- Covers a two-belt drive on the lifting head of a mower, from beside and above.
- Datum: the driven shaft's axis (x to the rear, z up) and the steel arm plate behind the belts (depth from its face).
- Drive pulley: x 461, z −85. Both pulleys are 133 mm across and reach 84 mm deep. The drive pulley's 35 mm shaft comes from the engine, through the plane of the guard's face.
- A 160 mm roller tightens the belts from below, at x 301, z −119. Its end bolt reaches 90 mm deep.
- The driven shaft's end bolt reaches 96 mm deep. A 126 mm cap, with four M5 screws on a 110 mm circle, will cover it.
- Fixing posts with M8 threads end at 92.1 mm, at x 251, z −6 and x 82, z +23. The rotor brake's 22 mm boss turns on the second and ends at 91.6 mm; only the guard keeps it there.
- From x 461 rearward a fixed cover begins, its inner face 101 mm deep; the head turns −5 to +9.5° about the drive pulley.
- No opening in its face or top may admit a 12 mm test finger; the belts need air.
- 300 a year.

The guard must be light, cool and easy to lift off, so it is 1.9 mm S235, laser cut and folded. Its face sits on the two posts, keeps the brake's boss on the second with 0.5 mm of play, and clears the pulleys by 8 mm and the roller's end bolt by 2 mm.

The shaft's end bolt stands further out than the face. Moving the whole guard out would leave it hardly any room inside the fixed cover, so I cut a 44 mm hole there and fit four clinch nuts for the cap. The tail runs 48 mm past the drive pulley's axis, 7 mm inside the cover, and can turn with the head. Its lower edge clears the drive pulley's shaft by 7.5 mm. The cover's top lies over the tail, so the cover has to come off before the guard is lifted.

The top wall is 93 mm deep and stops 1 mm short of the arm plate. The front walls are 187 mm deep and run on past the plate. The lower edge and the tail's end are left open. Slanting slots 6 mm wide ventilate the face, and 8 mm slots the top, so the test finger doesn't enter them. Slots of 11 mm would stop it too, but a slim finger enters those, and the belts run 14 mm behind the face's outside, where ISO 13857 asks for 100 mm. For 6 mm slots 10 mm is enough, and twenty of them give the same air as ten of 11 mm. The top's slots need 20 mm and have 29 mm.

The part in CadQuery (millimetres):

```python
"""Main guard. The driven shaft's axis (CROSS) is at x 229, z 470. The face's outside lies at y 0, and y grows toward the arm plate, whose face is at y 94."""

import math
import cadquery as cq

T2 = 1.9
T5 = 4.76
BEND = 2  # inside bend radius
CLEAR = {3: 3.4, 4: 4.5, 5: 5.5, 6: 6.6, 8: 9, 10: 11, 12: 13.5}  # ISO 273 clearance holes
CLINCH = {5: (6.4, 8.7, 2), 6: (8.7, 11, 4)}  # hole, body, height
ROTOR = (-15, 226)
SIDE_BELT_SPAN, SIDE_BELT_RISE = 345, 45  # rotor to cross shaft, and its slope
CROSS = (ROTOR[0] + SIDE_BELT_SPAN * math.cos(math.radians(SIDE_BELT_RISE)), ROTOR[1] + SIDE_BELT_SPAN * math.sin(math.radians(SIDE_BELT_RISE)))
ARM_IN = 217
BELT_TOP = 4.2
PULLEY_D = 125
PULLEY_RIM = PULLEY_D / 2 + BELT_TOP
BRAKE_AT = 14
BRAKE_REACH = 42
LINING_T = 5
MAIN_GUARD = [(176, 394), (385, 394), (430, 330), (640, 330), (662, 410), (738, 410), (738, 465), (700, 476), (330, 552), (212, 552), (150, 512), (150, 425)]  # its tail turns inside the fixed cover
MAIN_GUARD_Y, MAIN_GUARD_NOSE, MAIN_PILLAR_AT = 123, 310, (480, 464)
VENT_W, TOP_VENTS, TOP_VENT_Y = 6, range(25, 170, 34), 18  # slots this narrow need 10 mm to the belts (ISO 13857); along its sloping top, and in from its face
CAP_BOLTS = 110


def left_of(a, b):
    return cq.Vector(a[1] - b[1], b[0] - a[0]).normalized()


def mitre(before, corner, after, first, second):
    """Where two sides meet once they are moved to their left by first and second."""
    m, n = left_of(before, corner), left_of(corner, after)
    turn = m.x * n.y - m.y * n.x
    return (corner[0] + (first * n.y - second * m.y) / turn, corner[1] + (second * m.x - first * n.x) / turn)


def flange(plane, t, a, b, wall):
    """A wall folded up square from the edge a-b of the sheet that lies on plane; it grows to the left of a-b. The wall's corners have x along a-b."""
    start, end = plane.toWorldCoords(a), plane.toWorldCoords(b)
    along, up = (end - start).normalized(), plane.zDir
    outward = up.cross(along)
    back, s = BEND + t, math.sqrt(0.5)
    bend = (
        cq.Workplane(cq.Plane(start, outward, along))
        .moveTo(0, 0)
        .threePointArc((back * s, back - back * s), (back, back))
        .lineTo(BEND, back)
        .threePointArc((BEND * s, back - BEND * s), (0, t))
        .close()
        .extrude((end - start).Length)
    )
    turned = cq.Plane(start + (outward + up) * back, along, outward * -1)
    return bend.union(cq.Workplane(turned).polyline(wall).close().extrude(t))


def pan(plane, t, corners, heights):
    """A sheet whose sides are folded up square; corners run anticlockwise round its outside, each side has its height or 0."""
    back, count = BEND + t, len(corners)
    inset = [mitre(corners[i - 1], corners[i], corners[(i + 1) % count], back * bool(heights[i - 1]), back * bool(heights[i])) for i in range(count)]
    sheet = cq.Workplane(plane).polyline(inset).close().extrude(t)
    for i, height in enumerate(heights):
        if height:
            a, b = cq.Vector(*inset[(i + 1) % count]), cq.Vector(*inset[i])
            way, length, rise = (b - a).normalized(), (b - a).Length - t, height - back
            wide = []  # beyond the bend each wall reaches on to its neighbour
            for other in ((i + 1) % count, i - 1):
                turn = left_of(corners[other], corners[(other + 1) % count]).getAngle(left_of(corners[i], corners[(i + 1) % count]))
                wide.append(t / 2 + (BEND * math.tan(turn / 2) - 0.3 if heights[other] else 0))
            wall = [(0, 0), (length, 0), (length + wide[1], back), (length + wide[1], rise), (-wide[0], rise), (-wide[0], back)]
            sheet = sheet.union(flange(plane, t, a + way * (t / 2), b - way * (t / 2), wall))
    return sheet


def at_y(point, y):
    return cq.Vector(point[0], y, point[1])


BRAKE_ON, SHOE_X = cq.Location(at_y(CROSS, 0), cq.Vector(0, 1, 0), BRAKE_AT), PULLEY_RIM + LINING_T
BRAKE_AXIS = (BRAKE_ON * cq.Location(cq.Vector(SHOE_X + T5 / 2, 0, BRAKE_REACH))).toTuple()[0]
BRAKE_PIVOT = (BRAKE_AXIS[0], BRAKE_AXIS[2])

face, nose = cq.Plane((0, 0, 0), (-1, 0, 0), (0, 1, 0)), MAIN_GUARD_NOSE - MAIN_GUARD_Y
guard = pan(face, T2, [(-x, z) for x, z in MAIN_GUARD[::-1]], [nose] * 3 + [ARM_IN - MAIN_GUARD_Y - 1] * 2 + [0] * 7)

vents = cq.Workplane("XZ")
for k, length in enumerate((54, 57, 60, 58, 55, 52, 49, 46, 44, 42)):  # two rows of slanting vents
    vents = vents.moveTo(334.5 + 15 * k, 456 - k / 2).slot2D(length + VENT_W, VENT_W, -58)
    vents = vents.moveTo(303.5 + 17 * k, 528 - 4 * k).slot2D(16 + VENT_W, VENT_W, 25)
guard = guard.cut(vents.extrude(T2, both=True))

tail, crest = (at_y(p, 0) for p in MAIN_GUARD[7:9])
top_vents = (  # and a third row on top
    cq.Workplane(cq.Plane(crest, tail - crest, (tail - crest).cross(cq.Vector(0, 1, 0))))
    .pushPoints([(x, TOP_VENT_Y) for x in TOP_VENTS])
    .slot2D(16, 8, 90)
    .extrude(2 * T2, both=True)
)
guard = guard.cut(top_vents)

shaft_holes = (
    cq.Workplane("XZ", origin=(CROSS[0], 0, CROSS[1]))
    .circle(44 / 2)
    .polarArray(CAP_BOLTS / 2, 45, 360, 4)
    .circle(CLINCH[5][0] / 2)
    .extrude(8, both=True)
)
pillar_holes = cq.Workplane("XZ").pushPoints([MAIN_PILLAR_AT, BRAKE_PIVOT]).circle(CLEAR[8] / 2).extrude(8, both=True)

result = guard.cut(shaft_holes).cut(pillar_holes)
```
